At the closed end of a small air cylinder, a 4.96 mm steel rod leaves through the ceiling and needs a guide there. Heights are from the ceiling.

- Cylinder bore 12 mm below the ceiling. Above it a 7.5 mm hole leads up to a vent slot that starts at +14 mm.
- The rod's line is set by another bearing further down, and may be slightly off the hole's.
- Air at 0.5 MPa enters through a 2 mm port in the cylinder wall, centred at -2 mm, and must get past the guide.
- The piston's top stops at -4 mm, against a soft ring 1 mm thick, 8 mm inside and 10 mm outside, which needs a seat.
- A clip on the rod, 7 mm across, can bounce up to -1.4 mm.
- The rod slides 20 mm and turns. Little air may leak.
- 2,400 a year.

The hole and the rod may not line up, so a pressed bush would bind. I turn the guide from phosphor bronze with a 7.3 mm body in the 7.5 mm hole, and bond it in with the rod in place. The 0.1 mm a side lets it settle on the rod's own line before the bond sets.

A flange 10 mm across and 3 mm thick sits under the ceiling. Air pressure pushes it home, not out of its bond. It also leaves a 1 mm ring of space inside the 12 mm bore, so air from the port can pass. Its underside, at -3 mm, seats the soft ring.

A counterbore 8 mm wide and 2 mm deep gives the bouncing clip room up to -1 mm.

The reamed 5 mm bore is 14 mm long above that. With 0.04 mm of play it guides the rod and throttles the leak. The top ends at +13 mm, 1 mm short of the vent.

The part in FreeCAD (millimetres):

```python
"""Rod guide. Its z = 0 is the flange's underside, 3 below the ceiling, and +z points up.

The heights among the constants count from a lower datum, which puts the ceiling at 135.
"""

import FreeCAD as App
import Part
from FreeCAD import Vector

CYLINDER_Z = (101, 150)
ROD_D = 5
PISTON_Z = (121, 131)
CEILING = 135
BUSH_D = 7.5
UPPER_BUMPER = (8, 10, 1)
GUIDE_FLOAT = 0.1

GUIDE_Z = PISTON_Z[1] + UPPER_BUMPER[2]

length, skirt, seat = CYLINDER_Z[1] - 2 - GUIDE_Z, CEILING - GUIDE_Z, BUSH_D - 2 * GUIDE_FLOAT

flange = Part.makeCylinder(10 / 2, skirt)
bush = Part.makeCylinder(seat / 2, length - 0.3)
tip = Part.makeCone(seat / 2, (seat - 0.6) / 2, 0.3, Vector(0, 0, length - 0.3))
p = flange.multiFuse([bush, tip]).removeSplitter()

p = p.cut(Part.makeCylinder(ROD_D / 2, length + 2, Vector(0, 0, -1)))
p = p.cut(Part.makeCylinder(UPPER_BUMPER[0] / 2, 2))

result = p.removeSplitter()
Part.show(result)
```
